- The lower half of the wall of a round water tank, in which a gas bell floats.
- Datum: the tank's axis and the top of its floor plate, Ø3,340.
- Above: the upper half of the wall, Ø3,280 × 8, begins at 1,640. With its rim it weighs about 1.4 t.
- Inside: the bell, Ø3,110, sinks to 302 above the floor, and must not touch.
- Through the wall: two level taps of Ø33.7, one above the other at 330 and 1,570; and a gas line of Ø114.3 at 130, turned 8.2° clockwise from the taps, seen from above.
- Load: water up to 2,970 deep.
- Stands outdoors, always full. The plant's price matters.
- Yearly need: 20.

Water stands against this wall for the plant's whole life, but presses lightly: 2.97 m makes 0.029 MPa, and 0.029 × 1,632 / 8 gives a hoop stress of 6 MPa. Cheap mild steel S235 is therefore enough. If rust took half of the 8 thickness, the stress would still be only 12 MPa. Paint slows the rust.

The course is a plain cylinder, Ø3,280 and 1,640 high. Plate some 10.3 m long is cut, rolled and welded along one seam. The same diameter and wall as the upper half let the two meet edge to edge in a butt weld. The bell keeps 77 of water all round, and the floor stands out 30 for the weld at the foot.

The three holes are Ø116 for the gas line and Ø35 for the taps. Holes only 0.1 or 0.2 wider than the pipes' nominal sizes would be too tight: pipe is commonly made to within 1% of its diameter, or 0.5 if that is more, so the gas line may measure 115.4 and a tap 34.2, and neither would enter. The wider holes leave at most 1.4 on each side of a centred pipe, which the welds can bridge and still hold water. Inside the tank the gas line goes on into an upright riser, so the riser's designer is asked for a hole of Ø116 too.

CAD program (FreeCAD, mm):

```python
"""Holder lower course."""

import math

import FreeCAD as App
import Part
from FreeCAD import Vector

GAS_HOLE_D, TAP_HOLE_D = 116, 35  # for pipes of 114.3 and 33.7, which may come 1% or 0.5 larger
HOLDER_BASE = 660
HOLDER_X, HOLDER_Y, HOLDER_D, HOLDER_WALL, HOLDER_FLOOR_T, COURSE_H = 16960, 2600, 3280, 8, 10, 1640
HOLDER_Z0 = HOLDER_BASE + HOLDER_FLOOR_T
HOLDER_NOZZLE_TURN = -135
LEVEL_TAP_Z = (1000, 2240)
MAIN_Y = 1210
MAIN_DROP_X = 15100
HOLDER_INLET_Z = 800
HOLDER_INLET_TURN = math.degrees(math.atan2(MAIN_Y - HOLDER_Y, MAIN_DROP_X - HOLDER_X))


def polar(radius, angle, z=0):
    return Vector(radius * math.cos(math.radians(angle)), radius * math.sin(math.radians(angle)), z)


def tube(d, wall, length, ports=()):
    """A tube or rolled shell on z = 0. Ports (angle, z, hole diameter) pierce its wall."""
    part = Part.makeCylinder(d / 2, length).cut(Part.makeCylinder(d / 2 - wall, length))
    for angle, z, size in ports:
        part = part.cut(Part.makeCylinder(size / 2, d, Vector(0, 0, z), polar(1, angle)))
    return part


taps = [(HOLDER_NOZZLE_TURN, z - HOLDER_Z0, TAP_HOLE_D) for z in LEVEL_TAP_Z]

result = tube(HOLDER_D, HOLDER_WALL, COURSE_H, [(HOLDER_INLET_TURN, HOLDER_INLET_Z - HOLDER_Z0, GAS_HOLE_D), *taps])
Part.show(result)
```
